A robot cell's deck frame needs a member across its front. Heights are from the floor.

1. It joins two side rails of 40 x 40 mm mild steel tube, 617 mm apart between their inner faces, with their tops at 776.5 mm.
2. A 12 mm deck plate lies on it, flush with the side rails.
3. A feeder 480 mm wide and 122 mm high stands on a shelf at 628 mm. It must slide out forward under this member with at least 5 mm to spare.
4. A person may lean on the deck's edge with 500 N, at mid-span. The member alone may sag by 1 mm at most.
5. 120 a year, for indoor use.

The feeder settles the height. Between shelf and deck plate there are 776.5 − 628 = 148.5 mm. The feeder takes 122 and its clearance 5, which leaves 21.5 mm. The side rails' 40 mm section won't go in.

I lay a 40 x 20 x 3 rectangular tube flat. It leaves 128.5 mm, so the feeder passes with 6.5 mm to spare, and its 40 mm width gives the plate a broad seat.

Its second moment of area is about 17,800 mm⁴. With free ends, 500 N in the middle gives 500 x 617³ / (48 x 210,000 x 17,800) = 0.65 mm. The stress is 77,100 x 10 / 17,800 = 43 MPa, so S235 is ample.

The piece is sawn square to 617 mm and has no holes. It is welded between the side rails and powder-coated with the frame.

CAD program (CadQuery, mm):

```python
"""Front rail."""

import cadquery as cq

HALF = 350                        # half the cabinet's width
SKIN = 1.5
INSIDE = HALF - SKIN
TUBE, TUBE_WALL = 40, 3           # welded frame
FRONT_RAIL_H = 20                 # a flat tube under the deck's front edge
SPAN = 2 * (INSIDE - TUBE)


def box_tube(length, high=TUBE):
    """EN 10219 tube, along z."""
    bore = (
        cq.Workplane("XY")
        .rect(TUBE - 2 * TUBE_WALL, high - 2 * TUBE_WALL)
        .extrude(length)
        .edges("|Z")
        .fillet(1)
    )
    return (
        cq.Workplane("XY")
        .rect(TUBE, high)
        .extrude(length)
        .edges("|Z")
        .fillet(4)
        .cut(bore)
    )


result = box_tube(SPAN, FRONT_RAIL_H)
```
